Design the blade of a robotic lawn mower. It spins flat above the grass at 3,000 rpm, clockwise seen from above, and must cut a swath at least 220 mm wide.

It is fixed under a hub with a 44 mm flange. From the spin axis, the hub has a 15.96 mm spigot, 2 mm long, that centres the blade, and four M5 threads at 16 mm radius, 90° apart. The face of the rear foot guard is 206.7 mm from the axis, and the blade's tips must stay 80 mm away from it.

The motor gives 0.38 N m continuously and 1.1 N m at its peak. Expect wet grass, sap, sand and the odd twig. Owners change the blade themselves, so it should come off with its screws alone. 1,500 a year.

The foot guard allows a radius of 126.7 mm; I take 125, for a 250 mm cut. A star with four points has four cutting edges, and it balances by its shape.

The plate is 2 mm stainless 420, which resists sap and can be hardened to hold an edge. Spin stress is no concern: at 39 m/s, density times speed squared is 7,700 × 39.3² = 12 MPa, even for a closed ring.

Each point tapers to 18 mm at its tip, and the valleys between points have a 14 mm radius so that no crack starts there. Only the outer 65 mm of each leading edge is ground, at 25° from the upper side. The edge is then at the blade's underside, with a 0.3 mm land so that sand doesn't chip it at once.

The outline is laser cut. The 16 mm bore is reamed, since it centres the blade, and the four 5.5 mm holes only clamp. Hardening and grinding follow.

The model, in OpenSCAD:

```openscad
// Blade.

$fn = 96;

BLADE_D = 250;
BLADE_T = 2;
BLADE_TIP = 18;
BLADE_ROOT = 52;
BEVEL = 25;
BEVEL_L = 65;
BLADE_SCREWS_R = 16;
HUB_SPIGOT = 16;
CLEAR = 5.5;        // M5 clearance
ROOT_R = 14;

BLADE_REACH = sqrt(pow(BLADE_D / 2, 2) - pow(BLADE_TIP / 2, 2));
BLADE_LAND = 0.3;

ground = true;

function polar(r, angle) = [r * cos(angle), r * sin(angle)];
function turned(p, angle) = [
    p.x * cos(angle) - p.y * sin(angle),
    p.x * sin(angle) + p.y * cos(angle)
];

point = [
    [BLADE_REACH, -BLADE_TIP / 2],
    [BLADE_REACH, BLADE_TIP / 2],
    polar(BLADE_ROOT, 45)
];

module outline() {
    // Rounds the inner corners between the points, leaving the tips sharp.
    offset(r = -ROOT_R)
        offset(delta = ROOT_R)
            polygon([for (k = [0:3]) for (p = point) turned(p, 90 * k)]);
}

// The bevel on the leading edge of the point on +x, outward to just past its tip.
// The blade turns clockwise seen from above.
module wedge() {
    tip = point[0];
    edge = tip - polar(BLADE_ROOT, -45);
    way = edge / norm(edge);
    translate(tip - way * BEVEL_L)
        rotate([0, 0, atan2(way.y, way.x)])
            rotate([90, 0, 90])
                linear_extrude(height = BEVEL_L + 5)
                    polygon([
                        [-1, BLADE_LAND - tan(BEVEL)],
                        [6, BLADE_LAND + 6 * tan(BEVEL)],
                        [-1, 5]
                    ]);
}

module blade() {
    difference() {
        linear_extrude(height = BLADE_T)
            difference() {
                outline();
                circle(d = HUB_SPIGOT);
                for (k = [0:3])
                    translate(polar(BLADE_SCREWS_R, 90 * k))
                        circle(d = CLEAR);
            }
        if (ground)
            for (k = [0:3])
                rotate([0, 0, 90 * k])
                    wedge();
    }
}

blade();
```
